In a two-jaw air gripper, one piece turns the piston's vertical stroke into the jaws' sideways motion. Datum: centre of its head's underside, z up, mm.
- Stroke 7; force 565 N up, 510 N down. It must push the jaws apart and pull them together.
- Each jaw has a round-ended T-slot, 2.5 wide and 10.9 across, with a 5 mm throat and lips 2.4 thick. The slots lean 24.5° inward from vertical; their outer faces pass x ±10.9 at z 0.
- The head moves in a channel 14 wide, with 6.5 of height left for it after the stroke.
- The channel's side walls have round-ended keyways 2.3 wide in x, reaching y ±10.4. With the piston up they begin at z -2.3, with a 0.3 lead-in; below that the channel is 23.6 wide, and the edge of its narrow part has a 0.9 chamfer. They should take 754 N when only one jaw grips.
- Below, it passes a 10 mm reamed bore with a rubber seal, and ends in a piston seat at z -16.8, held by an M4 screw that enters 8.
- Greased, 2 million cycles, 800 a year.

Pulling as well as pushing rules out plain ramps, so each end of the head carries a T-rib: 10 wide, 2.34 thick, on a 3.6 neck. When one jaw grips alone, the pull square to the ramp is 510 / sin 24.5° = 1,230 N. The neck sees 1,230 / (3.6 x 6.5) = 53 MPa. The rib's wings see more, since the lips bear on them about 1.5 out from the neck: 615 x 1.5 x 6 / (6.5 x 2.34²) = 156 MPa in bending. Both are low for a case-hardening steel, so wear decides the material rather than strength. I choose 16MnCr5: rod turned, head milled on the same piece, then case-hardened, ground and hard chromed.

The head is 5.9 high, which leaves 0.3 at each end of the stroke. Keys 2.22 thick and 18.4 over both run in the keyways, so near the open end the rod is spared most of a one-sided grip. Near the closed end it isn't: the keys' tops sink to z 5.9 - 7 = -1.1, which leaves 1.2 of their height in the keyways, 0.3 of it in the lead-in. The channel's chamfer leaves each key 1.9 x 0.6 + 2.2 x 0.3 = 1.8 mm² to bear on. Alone they would press with 754 / (2 x 1.8) = 209 MPa, too much for sliding faces over 2 million cycles, so the rod and its bore must take much of the load. Here the keys miss their need, and the channel has no room for taller ones. To meet it, keys and keyways must both reach 3.5 higher, which takes a taller housing and jaws. Each key then bears on 1.8 + 2.2 x 3.5 = 9.5 mm² at the closed end, with 754 / (2 x 9.5) = 40 MPa. Until then, fingers that grip from one side must meet the work in the half of the stroke nearer the open end, where at least 4.4 of each key is guided.

The rod is 9.92, with a long lead-in at its tip to ease it through the seal. A relief of 8.8 under the head lets the grinding wheel run out. The M4 thread has 8.5 of full depth. The ramps' feet are blunted to help them into the slots.

The part in CadQuery (millimetres):

```python
"""Wedge."""

from math import cos, radians, sin, tan
import cadquery as cq

PITCH = {2: 0.4, 3: 0.5, 4: 0.7, 5: 0.8}
POINT_ANGLE = 140
THREAD_LEAD = 0.1
TAP_LEAD, TAP_ROOM = 2.5, 1.5  # pitches: every thread's depth is full thread; the tap's lead and room for its chips lie beyond
RAMP = 24.5
HEAD_L, HEAD_W, HEAD_H, RAMP_SPAN = 21, 10, 5.9, 21.6  # the ramps' feet are blunted, as lead-ins
T_SLOT = 2.5
RIB_PLAY = 0.08
RIB = T_SLOT - 2 * RIB_PLAY
NECK_W, RIB_GROOVE, RIB_CHAMFER = 3.6, 3.2, 0.9  # the T on each ramp
ROOT_R, CORNER_R = 0.6, 0.5  # inside corners of hardened pieces, beside ground faces and elsewhere
KEY_SPAN = 18.4
KEYWAY_W = 2.3
KEY_PLAY = 0.08
KEY_W = KEYWAY_W - KEY_PLAY
ROD_BORE, ROD_PLAY, ROD_L, ROD_LEAD = 10, 0.08, 16.8, (0.5, 0.9)  # 0.035 of play once coated
ROD_D = ROD_BORE - ROD_PLAY
ROD_RELIEF_D, ROD_RELIEF_W, RELIEF_ANGLE = 8.8, 1, 30  # run-out for the grinding wheel
ROD_THREAD = 8.5  # M4
SIDES = (1, -1)
ALONG_RAMP = cq.Vector(-sin(radians(RAMP)), 0, cos(radians(RAMP)))
OFF_RAMP = cq.Vector(cos(radians(RAMP)), 0, sin(radians(RAMP)))
RAMP_FOOT = cq.Vector(RAMP_SPAN / 2, 0, 0)  # on the wedge


def tap_depth(m, full):
    """How deep the tap's tip goes, for that depth of full thread."""
    return full + TAP_LEAD * PITCH[m]


def drill_depth(m, full):
    return tap_depth(m, full) + TAP_ROOM * PITCH[m]


def tapped(m, full):
    """A thread up from the origin, with a 45 degree lead-in, and its tap drill's hole beyond it."""
    thread_r, drill_r = m / 2, (m - PITCH[m]) / 2
    tap, drill = tap_depth(m, full), drill_depth(m, full)
    return (
        cq.Workplane("XZ")
        .polyline([
            (0, 0),
            (thread_r + THREAD_LEAD, 0),
            (thread_r, THREAD_LEAD),
            (thread_r, tap),
            (drill_r, tap),
            (drill_r, drill),
            (0, drill + drill_r / tan(radians(POINT_ANGLE / 2))),
        ])
        .close()
        .revolve(360, (0, 0, 0), (0, 1, 0))
    )


# head, with a key on each flank
head = (
    cq.Workplane("XY")
    .box(HEAD_L, HEAD_W, HEAD_H, centered=(True, True, False))
    .union(cq.Workplane("XY").box(KEY_W, KEY_SPAN, HEAD_H, centered=(True, True, False)))
    .edges("|Z")
    .edges(cq.selectors.BoxSelector((-KEY_W, -HEAD_W / 2 - 1, -1), (KEY_W, HEAD_W / 2 + 1, HEAD_H + 1)))
    .fillet(ROOT_R)
)

# a ramp at each end, with a groove in each flank behind it
ramp_plane = cq.Plane(origin=RAMP_FOOT, xDir=OFF_RAMP, normal=ALONG_RAMP)
grooves = (
    cq.Sketch()
    .push([(-RIB - RIB_GROOVE / 2, j * (NECK_W + HEAD_W) / 2) for j in SIDES])
    .rect(RIB_GROOVE, HEAD_W)
    .reset()
    .vertices()
    .fillet(ROOT_R)
    .reset()
)
ramp = (
    cq.Workplane(ramp_plane)
    .rect(HEAD_H, 2 * HEAD_W, centered=(False, True))
    .extrude(HEAD_L, both=True)
    .union(
        cq.Workplane(ramp_plane)
        .pushPoints([(x, j * HEAD_W / 2) for x in (0, -RIB) for j in SIDES])
        .polygon(4, 2 * RIB_CHAMFER)
        .extrude(HEAD_L, both=True)
    )
    .union(cq.Workplane(ramp_plane).placeSketch(grooves).extrude(HEAD_L, both=True))
)
head = head.cut(ramp).cut(ramp.mirror("YZ"))

# rod
r, relief = ROD_D / 2, ROD_RELIEF_D / 2
slope = radians(RELIEF_ANGLE)
blend = CORNER_R * tan(slope / 2)  # from the relief's corner to the ends of its fillet
rod = (
    cq.Workplane("XZ")
    .moveTo(0, -ROD_L)
    .lineTo(r - ROD_LEAD[0], -ROD_L)
    .lineTo(r, ROD_LEAD[1] - ROD_L)
    .lineTo(r, -ROD_RELIEF_W - (r - relief) / tan(slope))
    .lineTo(relief + blend * sin(slope), -ROD_RELIEF_W - blend * cos(slope))
    .tangentArcPoint((relief, blend - ROD_RELIEF_W), relative=False)
    .lineTo(relief, -CORNER_R)
    .tangentArcPoint((relief + CORNER_R, 0), relative=False)
    .lineTo(0, 0)
    .close()
    .revolve(360, (0, 0, 0), (0, 1, 0))
)

result = head.union(rod).cut(tapped(4, ROD_THREAD).translate((0, 0, -ROD_L)))
```
